Upright hollow shaft of a camera's pan axis. Heights in mm from the upper bearing's top face.

- Two 6804 bearings (20 x 32 x 7), centres 14 apart, spacer between; a second spacer fills −21 to −28, between the lower bearing and the pulley.
- The upper bearing's retaining ring has a 28.9 bore; the shaft must clear it.
- The fixed housing round the bearings, 39 across, ends at +4; the shaft must turn clear of it.
- Turning drum: deck underside at +9, 5 thick, 20 bore, four M3 countersunk screws from above on a 31 circle.
- Pulley from −28 to −36, 20.05 bore with a flat 9.25 from the axis; below it a KM4 lock nut (M20x1, 6 high) clamps the stack.
- A fixed slip ring, 12.4 diameter, enters from below to −26. Its leads and plugs pass up through the shaft; a 13.5 rubber bush on its rotor turns with the shaft.
- Load: 1.4 kg, centre 62 above the upper bearing, 5 g bumps.
- 20 a year.

The slip ring and its bush fix the bore at 13.5 mm, and the bearings fix the outside at 20 mm. That leaves a 3.25 mm wall, and 2.45 mm at the pulley's flat. Stainless 303 suits a thin threaded shaft: it turns cleanly and needs no coating on the bearing seats.

Above the bearings a 23.5 mm shoulder bears on the inner ring and clears the retaining ring by 2.7 mm. A 39 mm flange, 4 mm thick and 1 mm above the housing, takes the drum's screws, and a 3 mm pilot centres its deck.

The lower end has the M20x1 thread, with a relief behind it. Threadlocker holds the nut, so the shaft has no slot for a tab washer. Both mouths of the bore are bevelled 1.5 mm, to lead the bush in and the wires out.

A 5 g bump gives 70 N x 62 mm = 4.3 N m. Over 622 mm³ at the upper bearing that is 7 MPa.

The part in FreeCAD (millimetres):

```python
"""Pan spindle, upright; the upper bearing's top face is at z = 56."""

import math
import FreeCAD as App
import Part
from FreeCAD import Vector


def polar(radius, angle):
    return (radius * math.cos(math.radians(angle)), radius * math.sin(math.radians(angle)))


def ring(diameter, count, start=0):
    return [polar(diameter / 2, start + k * 360 / count) for k in range(count)]


SLIP = 0.03
EDGE = 0.5
PAN_BEARING = (20, 32, 7)
PAN_BEARING_Z = 35
PAN_SPACER = (20.1, 23.5)
PAN_STACK_TOP = PAN_BEARING_Z + 3 * PAN_BEARING[2]
DRUM_DECK_Z = 65
SPINDLE_Z, SPINDLE_BORE, SPINDLE_FLANGE, SPINDLE_PILOT, SPINDLE_FLAT, SPINDLE_SCREWS = 12, 13.5, (39, 4), 3, 9.2, ring(31, 4, 45)
SPINDLE_MOUTH = 1.5  # it leads the slip ring's bush in, and its wires out
PAN_PULLEY_W = 8
PAN_PULLEY_Z = PAN_BEARING_Z - PAN_BEARING[2] - PAN_PULLEY_W


def outline(points):
    corners = [Vector(x, 0, z) for x, z in points]
    return Part.Face(Part.makePolygon(corners + corners[:1]))


def sleeve(bore, outside, length, z):
    base = Vector(0, 0, z)
    return Part.makeCylinder(outside / 2, length, base).cut(Part.makeCylinder(bore / 2, length, base))


SPINDLE_RELIEF = (18.6, 2)  # M20 x 1 for a KM4 lock nut
SPINDLE_PROFILE = [(PAN_BEARING[0] / 2 - 0.7, SPINDLE_Z), (PAN_BEARING[0] / 2, SPINDLE_Z + 0.7), (PAN_BEARING[0] / 2, PAN_STACK_TOP), (PAN_SPACER[1] / 2, PAN_STACK_TOP),
                   (PAN_SPACER[1] / 2, DRUM_DECK_Z - SPINDLE_FLANGE[1]), (SPINDLE_FLANGE[0] / 2, DRUM_DECK_Z - SPINDLE_FLANGE[1])]
SPINDLE_HEAD = [(SPINDLE_FLANGE[0] / 2, DRUM_DECK_Z), ((PAN_BEARING[0] - SLIP) / 2, DRUM_DECK_Z), ((PAN_BEARING[0] - SLIP) / 2, DRUM_DECK_Z + SPINDLE_PILOT - EDGE),
                ((PAN_BEARING[0] - SLIP) / 2 - EDGE, DRUM_DECK_Z + SPINDLE_PILOT)]
SPINDLE_TOP, SPINDLE_FLAT_TOP = DRUM_DECK_Z + SPINDLE_PILOT, PAN_PULLEY_Z + PAN_PULLEY_W + 1
SPINDLE_INSIDE = [(SPINDLE_BORE / 2 + SPINDLE_MOUTH, SPINDLE_TOP), (SPINDLE_BORE / 2, SPINDLE_TOP - SPINDLE_MOUTH), (SPINDLE_BORE / 2, SPINDLE_Z + SPINDLE_MOUTH), (SPINDLE_BORE / 2 + SPINDLE_MOUTH, SPINDLE_Z)]

part = outline(SPINDLE_PROFILE + SPINDLE_HEAD + SPINDLE_INSIDE).revolve(Vector(0, 0, 0), Vector(0, 0, 1), 360)
part = part.cut(sleeve(SPINDLE_RELIEF[0], PAN_BEARING[0] + 1, SPINDLE_RELIEF[1], PAN_PULLEY_Z))
part = part.cut(Part.makeBox(2, PAN_BEARING[0], SPINDLE_FLAT_TOP - SPINDLE_Z, Vector(SPINDLE_FLAT, -PAN_BEARING[0] / 2, SPINDLE_Z)))
for x, y in SPINDLE_SCREWS:
    part = part.cut(Part.makeCylinder(3 / 2, SPINDLE_FLANGE[1], Vector(x, y, DRUM_DECK_Z - SPINDLE_FLANGE[1])))

result = part.removeSplitter()
Part.show(result)
```
